A robot's hand turns on this fixed part, which also leads vacuum into it. Heights count from the underside of the forearm, whose floor is 3 mm thick with a 10.02 mm hole and four M3 screws from below on a 26 mm circle. Two 17 x 26 x 5 mm bearings stand at 13 and 26, drawn together by an M17 x 1 lock nut. Above them a rubber lip seal for a 7 mm shaft, from 38 to 40, is pushed on blind with the hand. A 3 mm vacuum tube arrives from the side at height 7, in an M3 fitting. The hand swings 80 degrees each way at 180 degrees/s, round the clock, and loads the bearings with 3 N m. A year's build takes 150.

The seal decides the material: its lip rubs on one narrow band for years. Stainless 420 can be hardened there and resists rust well enough for clean room air. The part is turned, then the nose is hardened and ground.

A 35 mm flange, 8 mm thick, stands on the forearm's floor and gives the M3 screws their thread; a 9.98 mm pilot centres it. The 17 mm seat carries both bearings. With 3 N m it sees about 6 MPa, so its size comes from the bearings. A 19.5 mm shoulder touches only the lower inner ring.

The nose is 7 mm across and ends in a 20 degree cone, so that the lip slides on without being cut. A small groove at its root lets the grinding wheel run out.

Vacuum enters through a 2.5 mm cross hole, threaded M3 at its mouth, and leaves through a 4 mm bore in the nose.

The part in OpenSCAD (millimetres):

```openscad
// Wrist spindle. Vacuum enters its foot from the side and leaves through its nose.

$fn = 96;
eps = 0.01;

LEAD_IN = 0.5;
WRIST_BORE = 17;  // 6803 bearing
WRIST_INNER = 19.9;  // its inner ring
FORE_FLOOR = 3;
SPINDLE_D = 35;
SPINDLE_TOP = 11;
SPINDLE_PCD = 26;
SPINDLE_PILOT = 10;
PORT_Z = 7;
WRIST_BEARINGS = [13, 26];
NOSE_D = 7;
NOSE_LOW = 36.5;
NOSE_TOP = 41.5;
NOSE_BORE = 4;
NOSE_CONE = [0.5, 1.4];
NOSE_RELIEF = [6.4, 0.9];
DUCT_D = 2.5;

// Drills down from the origin.
module drill(d, depth) {
    translate([0, 0, -depth]) cylinder(d = d, h = depth + eps);
}

module under(z) {
    translate([0, 0, z]) rotate([180, 0, 0]) children();
}

module radial(r, z, angle) {
    rotate([0, 0, angle]) translate([r, 0, z]) rotate([0, 90, 0]) children();
}

module circle_of(pcd, count, start = 0) {
    for (k = [0 : count - 1])
        rotate([0, 0, start + 360 * k / count]) translate([pcd / 2, 0, 0]) children();
}

function point(p) = [p[0], p[1]];
function toward(p, other, size) = p + (other - p) * size / norm(other - p);

// The points of a half section [r, z]; a third number chamfers that corner.
function corners(profile) = let (n = len(profile)) [
    for (k = [0 : n - 1])
        let (p = profile[k], before = profile[(k + n - 1) % n], after = profile[(k + 1) % n])
        each len(p) == 3
            ? [toward(point(p), point(before), p[2]), toward(point(p), point(after), p[2])]
            : [p]
];

SPINDLE_PROFILE = [
    [0, 0.2],
    [SPINDLE_PILOT / 2 - 0.01, 0.2, LEAD_IN],
    [SPINDLE_PILOT / 2 - 0.01, FORE_FLOOR],
    [SPINDLE_D / 2, FORE_FLOOR, 0.3],
    [SPINDLE_D / 2, SPINDLE_TOP, 0.3],
    [WRIST_INNER / 2 - 0.2, SPINDLE_TOP],
    [WRIST_INNER / 2 - 0.2, WRIST_BEARINGS[0]],
    [WRIST_BORE / 2, WRIST_BEARINGS[0]],
    [WRIST_BORE / 2, NOSE_LOW, 0.7],
    [NOSE_RELIEF[0] / 2, NOSE_LOW],  // the grinding wheel runs out here
    [NOSE_RELIEF[0] / 2, NOSE_LOW + NOSE_RELIEF[1]],
    [NOSE_D / 2, NOSE_LOW + NOSE_RELIEF[1]],
    [NOSE_D / 2, NOSE_TOP - NOSE_CONE[1]],
    [NOSE_D / 2 - NOSE_CONE[0], NOSE_TOP],
    [NOSE_BORE / 2, NOSE_TOP],
    [NOSE_BORE / 2, PORT_Z - 1.5],
    [0, PORT_Z - 1.5]
];

module spindle() {
    difference() {
        rotate_extrude() polygon(corners(SPINDLE_PROFILE));
        circle_of(SPINDLE_PCD, 4, 45)
            under(FORE_FLOOR) drill(3, SPINDLE_TOP - FORE_FLOOR + eps);
        radial(SPINDLE_D / 2, PORT_Z, 180) drill(DUCT_D, SPINDLE_D / 2);
        radial(SPINDLE_D / 2, PORT_Z, 180) drill(3, 5);
    }
}

spindle();
```
